Carries the turning end face of a robot module. Datum: the face's axis and the plate's back; Y across, Z up.
- Ball bearing, 53.975 mm outside, 4.76 mm wide, flush with the back. It can be pulled forward with 30 N on one side.
- Needle thrust bearing, 44.45 to 63.5 mm, with a steel washer on each side, runs against the front. The hub through both is 44.45 mm.
- Bracket behind: M2 screws at (±33.5, ±8.8), and 2 mm dowels standing out 4 mm at (33.9, ±5), which set a worm gear's centre distance.
- Covers lie on the edges at Z = ±33.54, with M2 x 8 screws at Y = ±29.7, 3.2 mm from the back. Body width 72.4 mm.
- M3 screw tips come up to 1.8 mm through the covers at Y = 24.4 (top) and -24.4 (bottom), 1.5 mm from the back.
- Encoder bracket: M1.6 screws at (27.3, -30.2) and (32.1, -30.2).
- A 2 mm stop pin at (-33.15, 23).
- 200 a year.

Two bearings set the section. The ball bearing needs a seat 4.76 mm deep, and the pull on it needs something in front of it, so I leave a 1.59 mm lip with a 51 mm opening. Together they make 6.35 mm. The needle bearing's rear washer lies on the lip's front and the plate round it, so that no needle runs on plastic.

Acetal is light, and the loads are small. The seat is bored to 53.88 mm for a press fit. The plate is faced to thickness, then seat, dowel holes and outline are milled with the bearing side up, so that the hub's axis and the dowels agree. The dowel holes are 2.02 mm, a close slide, because they set the gear's mesh. The stop pin's hole is 1.95 mm, to grip.

The edges take M2 threads 6 mm deep in the middle of the thickness, with over 2 mm of plastic in front and behind. The bottom one at Y = 29.7 passes between the encoder bracket's screws with only 0.6 mm to each, so all three are tapped, not left for the screws to form. Two notches, 4.4 mm wide and 2 mm into the edges, clear the tips of the M3 screws.

CAD program (CadQuery, mm):

```python
"""Frame plate. X here is the brief's Y, Y is its Z, and Z runs forward from the plate's back."""

import cadquery as cq

SIDE = 72.4
HALF = SIDE / 2
END = 60.4  # from the robot module's hinge, behind the plate, to the plate's front
FRAME_T = 6.35
COVER_T = 2.66
CHEEK_Z = HALF - COVER_T
EDGE = 0.3  # edge breaks and lead-ins
PLAY = 0.05  # between the stop pin and the body's side wall, which is WALL thick
PITCH = {1.6: 0.35, 2: 0.4, 2.5: 0.45, 3: 0.5, 5: 0.8}


def both_sides(x, y):
    return [(x, y), (x, -y)]


DOCK_B = 24.4
DOCK_RELIEF = (4.4, 2, 3.5)  # wide, into the frame plate's edge and from its inner face: room for a docking screw's tip
DOCK_RELIEFS = [(DOCK_B, CHEEK_Z), (-DOCK_B, -CHEEK_Z)]
CORNER_SCREWS = both_sides(END - FRAME_T / 2, 29.7)
RIM_THREAD = 6
WALL = 2
NOTCH_R = 1.7
FRAME_SCREWS = [*both_sides(33.5, 8.8), *both_sides(-33.5, 8.8)]
DOWELS = both_sides(33.9, 5)
DOWEL_D = 2
DOWEL_DEPTH = 4.4
DOWEL_FITS = (2, 2.02)
WALL_DOWEL = (WALL + PLAY + DOWEL_D / 2 - HALF, 23)
WALL_DOWEL_DEPTH = 3.7
WALL_DOWEL_FIT = 1.95
HUB_BEARING = (44.45, 53.975, 4.76, 0, 0)
HUB_FIT = 53.88
FRAME_LIP = 51
ENCODER_FEET = [(27.3, -30.2), (32.1, -30.2)]


def under(z):
    """A face that looks down. Its y runs against the piece's."""
    return cq.Workplane(cq.Plane((0, 0, z), (1, 0, 0), (0, 0, -1)))


def turned_over(points):
    return [(x, -y) for x, y in points]


def core_depth(d, depth):
    return depth + 1.75 * PITCH[d]


def blind_thread(body, face, points, d, depth):
    return (
        body.copyWorkplane(face)
        .pushPoints(points)
        .cboreHole(d - PITCH[d], d, depth, core_depth(d, depth))
    )


frame = (
    cq.Workplane("XY")
    .box(SIDE, 2 * CHEEK_Z, FRAME_T, centered=(True, True, False))
    .copyWorkplane(under(0))
    .pushPoints([(0, 0)])
    .hole(FRAME_LIP)
    .pushPoints([(0, 0)])
    .cskHole(HUB_FIT, HUB_FIT + 2 * EDGE, 90, HUB_BEARING[2])
    .pushPoints(turned_over(FRAME_SCREWS))
    .hole(2)
    .pushPoints(turned_over(ENCODER_FEET))
    .hole(1.6)
    .pushPoints(DOWELS)
    .cskHole(DOWEL_FITS[1], DOWEL_D + 2 * EDGE, 90, DOWEL_DEPTH)
    .pushPoints(DOWELS)
    .hole(DOWEL_D - 0.2, DOWEL_DEPTH + 0.6)
    .pushPoints(turned_over([WALL_DOWEL]))
    .cskHole(WALL_DOWEL_FIT, DOWEL_D + 2 * EDGE, 90, WALL_DOWEL_DEPTH)
)

wide, into, deep = DOCK_RELIEF
reliefs = (
    cq.Workplane("XY")
    .pushPoints(DOCK_RELIEFS)
    .rect(wide, 2 * into)
    .extrude(deep)
    .edges("|Z")
    .fillet(NOTCH_R)
)
frame = frame.cut(reliefs)

for way in (1, -1):
    edge = cq.Workplane(cq.Plane((0, way * CHEEK_Z, FRAME_T / 2), (1, 0, 0), (0, way, 0)))
    frame = blind_thread(frame, edge, [(y, 0) for _, y in CORNER_SCREWS], 2, RIM_THREAD)

result = frame
```
